Closing an 11 mm seat against oil at 117 to 173 bar is this part's job, in the relief valve of a truck pump. Distances run rearward from the seat's edge. A 16 bore surrounds the part up to 21, with outlets centred at 5 and a 4 mm vent at 17; from there the bore is 26. A spring, 25 outside and 15 inside, bears on the part at 27 with up to 1,650 N when shut. At the normal setting the spring's rear guide has a spigot that ends at 57.25, and the part must stop against it after 4.5 of lift. The spring's room is otherwise sealed, so oil must get in and out of it, slowly enough to damp chatter. The supply is 3,000 a year.

A hard edge strikes the cone each time the valve shuts, so the poppet is 42CrMo4, turned, hardened and ground.

The cone has a 120 degree included angle. It is blunt, so the jet leaves steeply and pulls little on the poppet. It runs from 6 to 13 across, which covers the 11 seat by 1 all round. The 13 stem leaves 1.5 in the 16 bore.

A collar, 25.9 across and 5 thick, guides the poppet in the 26 bore and carries the spring. Its spigot is 14.4, to centre the spring's 15 inside, and 25.75 long. It therefore ends at 52.75, exactly 4.5 short of the rear spigot, and no separate stop is needed.

A 4 mm hole runs from the spigot's end into the stem and meets a 1.5 mm cross hole level with the vent. The spring's room breathes through that small hole, which damps the poppet.

The model, in FreeCAD:

```python
"""Poppet. Z points rearward, and the seat's edge lies at Z = -41."""

from math import radians, tan
import FreeCAD as App
import Part
from FreeCAD import Vector

SEAT_D = 11
SEAT_Z = -41
POPPET_TIP, POPPET_D, POPPET_ANGLE, GUIDE_D, SPIGOT_D, LIFT = 6, 13, 60, 25.9, 14.4, 4.5  # the cone is blunt, so that the jet pulls little on it
COLLAR_Z, COLLAR_T, VENT_D, VENT_Z, DAMPER_D = -19, 5, 4, -24, 1.5
RELIEF_SPRING = {"wire": 5, "outer": 25, "active_coils": 7, "free_length": 67.5, "fitted_length": 56}
POPPET = [(d, SEAT_Z + (d - SEAT_D) / 2 / tan(radians(POPPET_ANGLE))) for d in (POPPET_TIP, POPPET_D)]
GUIDE_Z = COLLAR_Z + COLLAR_T + RELIEF_SPRING["fitted_length"]
SPIGOT_L = (RELIEF_SPRING["fitted_length"] - LIFT) / 2
SPIGOT_Z = COLLAR_Z + COLLAR_T + SPIGOT_L
CHAMFER = 1


def half_section(*points):
    """The section of a turned piece from its points (diameter, z)."""
    corners = [Vector(d / 2, 0, z) for d, z in points]
    return Part.Face(Part.makePolygon(corners + corners[:1]))


poppet = half_section(
    (0, POPPET[0][1]),
    *POPPET,
    (POPPET_D, COLLAR_Z),
    (GUIDE_D, COLLAR_Z),
    (GUIDE_D, COLLAR_Z + COLLAR_T),
    (SPIGOT_D, COLLAR_Z + COLLAR_T),
    (SPIGOT_D, SPIGOT_Z - CHAMFER),
    (SPIGOT_D - 2 * CHAMFER, SPIGOT_Z),
    (0, SPIGOT_Z),
).revolve(Vector(0, 0, 0), Vector(0, 0, 1), 360)

# The spring's room breathes through the stem, by a small hole that damps the poppet
vent = Part.makeCylinder(VENT_D / 2, GUIDE_Z - (VENT_Z - VENT_D), Vector(0, 0, VENT_Z - VENT_D))
damper = Part.makeCylinder(DAMPER_D / 2, 100, Vector(-50, 0, VENT_Z), Vector(1, 0, 0))
poppet = poppet.cut(vent).cut(damper)

result = poppet
Part.show(result)
```
